A walking robot's aluminium pelvis plate is sometimes fixed to a test stand, and this part centres it on the stand's 12 mm steel pin, again and again, without the plate wearing. The plate is 16 mm thick with a 24 mm hole, its front face is free and flat for 50 mm around the hole's axis, and six M8 screws on a 70 mm circle enter from behind without reaching that face. The pin may carry the robot's 90 kg while the screws are being set; two are needed a year.

The pin goes in and out often, and aluminium would wear, so I line the hole with stainless steel 303, which also stays clean without plating. It is turned from bar. The body is 24.04 mm, a press fit of 0.04 mm in the plate's hole, with a 0.4 mm chamfer at its end to start it straight. It is as long as the plate is thick, so nothing stands out at the back, where the stand lies.

A 3 mm flange stops the bush at the right depth. It is 47 mm across and so stays inside the 70 mm screw circle. With the flange, the 12 mm bore is 19 mm long, about 17 mm of it between its chamfers. The full weight gives 883 N / (12 × 17) = 4.3 MPa on it, which is very little. Chamfers of 1 mm break the flange's rim and both edges of the bore.

A bore turned to 12.00 mm would leave the pin no play, and the press fit closes it by about 0.01 mm more, so the pin would jam. I therefore have it turned to 11.8 mm and reamed to 12 H7 once the bush is in the plate; a pin ground to h6 or g6 then slides in by hand. The pin comes from the stand, at the back, where it would catch on a sharp edge: that is why the bore is chamfered there too. The reamer leaves 0.9 mm of the chamfer.

The part in FreeCAD (millimetres):

```python
"""Stand bush. Centres the pelvis on the test stand's pin, for running the legs with the pelvis fixed."""

import FreeCAD as App
import Part
from FreeCAD import Vector

LEAD_IN = 0.4  # chamfer at the body's end
REAM = 0.2  # left in the bore, which is reamed to 12 H7 once the bush is in the plate
PELVIS_T = 16
STAND_BUSH = (47, 3, 24, 12)  # flange, its thickness, body, bore


def turned(*profile):
    """A body of revolution about z, from (diameter, z) corners."""
    points = [Vector(d / 2, 0, z) for d, z in profile]
    face = Part.Face(Part.makePolygon(points + points[:1]))
    return face.revolve(Vector(0, 0, 0), Vector(0, 0, 1), 360)


flange, t, body, bore = STAND_BUSH
d = body + 0.04  # pressed in
bore -= REAM
bush = turned((bore + 2, -PELVIS_T), (d - 2 * LEAD_IN, -PELVIS_T), (d, LEAD_IN - PELVIS_T), (d, 0), (flange, 0), (flange, t - 1), (flange - 2, t), (bore + 2, t), (bore, t - 1),
              (bore, 1 - PELVIS_T))  # the pin enters at this end

result = bush
Part.show(result)
```
